An M8 pressure bolt stands upright in the slot of a clamp arm and is locked by two nuts, one above the arm and one below. The slot is 8.4 mm wide between two sides of 6 mm each, so the arm measures 20.4 mm across. The nuts are 13 mm across flats and would catch only a narrow strip of each side.

Design the piece that goes between nut and arm. The same piece serves above and below. It must spread the load, stay square to the arm while the nut is tightened, and slide along the slot when the user moves the bolt. The work pushes the bolt up with 2 kN. Weld spatter lands here. Two per clamp, 4,000 a year.

A 13 mm nut over an 8.4 mm slot rests on 2.3 mm of each side. A washer would spread that, but it would turn with the nut. I use a bridge of 3 mm S355, 18 mm long, with a lip bent down along each side of the arm.

The lips are 2.5 mm deep, and both are formed in one die from a laser-cut blank. Their inside bends have 2 mm radius. The flat between the bends is 20.9 mm wide, so the arm's 20.4 mm seats fully on it with 0.25 mm to spare each side before an edge meets a bend. That keeps the piece from spinning and still lets it slide.

The hole is 8.5 mm for the M8 bolt. Zinc plating protects it from rust, but not from weld spatter: beads that stick to the piece or the arm must be scraped off before it is slid and tightened again.

CAD program (build123d, mm):

```python
"""Saddle."""

import math
from build123d import *

PLATE_T = 3  # the saddle's sheet
ARM_T = 6
SIDE_PLAY = 0.25
SLOT_W = 8.4
SADDLE_L, SADDLE_T, SADDLE_LIP = 18, PLATE_T, 2.5
SADDLE_R, SADDLE_HOLE = 2, 8.5
SADDLE_IN = SLOT_W / 2 + ARM_T + SADDLE_R + SIDE_PLAY


def outline(corners):
    """A plate's outline, anticlockwise: (x, y, r) is a rounded corner and ((x, y), r) an eye, hollow if r < 0."""
    eyes = [(Vector(c[0]), c[1]) if len(c) == 2 else (Vector(c[:2]), 0) for c in corners]
    sides = []
    for (p, r), (q, s) in zip(eyes, eyes[1:] + eyes[:1]):
        way = math.atan2(q.Y - p.Y, q.X - p.X) + math.asin((r - s) / (q - p).length)
        out = Vector(math.sin(way), -math.cos(way))
        sides.append((p + out * r, q + out * s))
    with BuildSketch() as sketch:
        with BuildLine():
            for (start, end), (following, _) in zip(sides, sides[1:] + sides[:1]):
                Line(start, end)
                if (following - end).length > 1e-6:
                    TangentArc(end, following, tangent=end - start)
        make_face()
        for x, y, r in (c for c in corners if len(c) == 3 and c[2]):
            fillet(sketch.vertices().sort_by_distance((x, y, 0))[0], r)
    return sketch.sketch


def strip(points, thickness, radius):
    """The section of a bent sheet: points follow one face, and the metal lies to their left."""
    points = [Vector(p) for p in points]
    ways = [(q - p).normalized() for p, q in zip(points, points[1:])]
    face, back = [], []
    for p, before, after in zip(points, ways[:1] + ways, ways + ways[-1:]):
        turn = before.cross(after).Z
        q = p + Vector(0, 0, thickness).cross(before + after) / (1 + before.dot(after))
        radii = (0, 0) if abs(turn) < 1e-9 else (radius + thickness, radius)[::1 if turn > 0 else -1]
        face.append((p.X, p.Y, radii[0]))
        back.append((q.X, q.Y, radii[1]))
    return outline(face + back[::-1])


def saddle_form(past=0):
    """Sheet with two lips that straddle the arm."""
    lips = [(-SADDLE_IN, -SADDLE_LIP - past), (-SADDLE_IN, 0), (SADDLE_IN, 0), (SADDLE_IN, -SADDLE_LIP - past)]
    with BuildPart() as form:
        extrude(Plane.YZ * strip(lips, SADDLE_T, SADDLE_R), SADDLE_L / 2 + past, both=True)
    return form.part


with BuildPart() as saddle:
    add(saddle_form())
    Hole(SADDLE_HOLE / 2)

result = saddle.part
```
